Join a gearmotor to a robot's 3 mm side wall, in line with the wheel's axle. Datum: the axle's axis, z outward from the gearmotor's face, y up.

- Gearmotor: 1.4 kg, 13 Nm peak, boss 32 x 3 mm, four M5 threads on 42 mm, the first at 25° from x.
- Wall: inner face at z = 47. It has 3.2 mm holes at (±24, -24), countersunk M3 holes at (±25.5, 0) and M5 holes on 51 mm at 45°.
- Bearing housing: bolts on through those M5 holes, screws reaching 10 mm in. Its 41.96 mm spigot ends at z = 42.
- Coupling: 30 mm across, turns from z = 6 to 41. The fitter must see its jaws.
- Deck: underside at y = 30. An M5 screw comes down at z = 24, 8 mm deep.
- Tray floor: y = -37.

The motor must stay put before the housing arrives. Forty a year.

At 13 Nm, four screws at a radius of 21 mm carry 155 N each, so alignment matters more than strength. I mill the bracket from 60 mm square 6061-T6 bar. Its top then lies at y = 30 and bears the deck, and its corners have metal for the screws.

The 32.1 mm register and the 42 mm bore are cut in one set-up, which puts motor and axle in line. A 5 mm web takes the motor's screws. Pockets of 9.5 mm let their heads in from the open end, and pass about 2 mm from the housing's threads.

Two holes for 3 mm dowels and two M3 threads, 7 mm deep, hold the motor unit on the wall by itself. Windows of 10 mm on both sides, at z = 23.5, show the jaws. The wall above the bore is 9 mm thick, so the deck's screw ends before it reaches the coupling's room.

CAD program (build123d, mm):

```python
"""Motor bracket."""

from build123d import *

PITCH = {3: 0.5, 4: 0.7, 5: 0.8, 6: 1, 8: 1.25}
CLEAR = {3: 3.4, 4: 4.5, 5: 5.5, 6: 6.6, 8: 9}
CHAMFER = 0.5
DECK_SCREW_X = 164
TRAY_W = 380
TRAY_T = 3
TRAY_IN = TRAY_W / 2 - TRAY_T
MOTOR_AT = 140
MOTOR_BOSS = 32
MOTOR_PCD = 42
MOTOR_CLOCK = 25
BRACKET, BRACKET_L, BRACKET_WEB, BRACKET_POCKET = 60, TRAY_IN - MOTOR_AT, 5, 9.5
BRACKET_PINS = [(-24, -24), (24, -24)]
BRACKET_PIN_L = 8
BRACKET_THREAD, BRACKET_WINDOW = 7, 10  # two screws of its own hold it on the wall; the coupling's jaws are seen through the windows
COUPLING_AT = 146
COUPLING_L = 35
HOUSING_D = 42
HOUSING_PCD = 51
DOWEL_D = 3
UP, DOWN = (Align.CENTER, Align.CENTER, Align.MIN), (Align.CENTER, Align.CENTER, Align.MAX)
SIDES = (-1, 1)
X = Vector(1, 0, 0)
Y = Vector(0, 1, 0)


def facing(point, way):
    """The place at a point whose z axis looks along way."""
    return Plane(origin=point, z_dir=way).location


BRACKET_SCREWS = [(s * HOUSING_PCD / 2, 0) for s in SIDES]


def tapped(size, depth):
    """A blind tapped hole down from z = 0, drilled three pitches deeper than its thread."""
    with BuildPart() as hole:
        Cylinder(size / 2, depth, align=DOWN)
        Cylinder(round(size - PITCH[size], 1) / 2, depth + 3 * PITCH[size], align=DOWN)
    return hole.part


def half_section(*corners):
    """Half section of a turned piece, on the XZ plane, through corners (diameter, z) or (diameter, z, chamfer)."""
    with BuildSketch(Plane.XZ) as section:
        Polygon(*[(d / 2, z) for d, z, *_ in corners], align=None)
        for d, z, size in [corner for corner in corners if len(corner) == 3]:
            chamfer(section.vertices().sort_by_distance((d / 2, z))[0], size)
    return section.sketch


with BuildPart() as bracket:
    Box(BRACKET, BRACKET, BRACKET_L, align=UP)
    room = half_section((0, 0), (MOTOR_BOSS + 0.1 + 2 * CHAMFER, 0), (MOTOR_BOSS + 0.1, CHAMFER), (MOTOR_BOSS + 0.1, BRACKET_WEB), (HOUSING_D, BRACKET_WEB),
                                (HOUSING_D, BRACKET_L - CHAMFER), (HOUSING_D + 2 * CHAMFER, BRACKET_L), (0, BRACKET_L))
    revolve(room, Axis.Z, mode=Mode.SUBTRACT)
    with Locations((0, 0, BRACKET_L)):
        with PolarLocations(MOTOR_PCD / 2, 4, MOTOR_CLOCK):
            CounterBoreHole(CLEAR[5] / 2, BRACKET_POCKET / 2, BRACKET_L - BRACKET_WEB)
        with PolarLocations(HOUSING_PCD / 2, 4, 45):
            add(tapped(5, 12), mode=Mode.SUBTRACT)
        with Locations(*BRACKET_SCREWS):
            add(tapped(3, BRACKET_THREAD), mode=Mode.SUBTRACT)
        with Locations(*BRACKET_PINS):
            Hole(DOWEL_D / 2, BRACKET_PIN_L - 1)
    with Locations(facing((0, 0, COUPLING_AT + COUPLING_L / 2 - MOTOR_AT), X)):
        Hole(BRACKET_WINDOW / 2)
    with Locations(facing((0, BRACKET / 2, DECK_SCREW_X - MOTOR_AT), Y)):  # M5 for the deck
        Hole(2.5, BRACKET / 2)

result = bracket.part
```
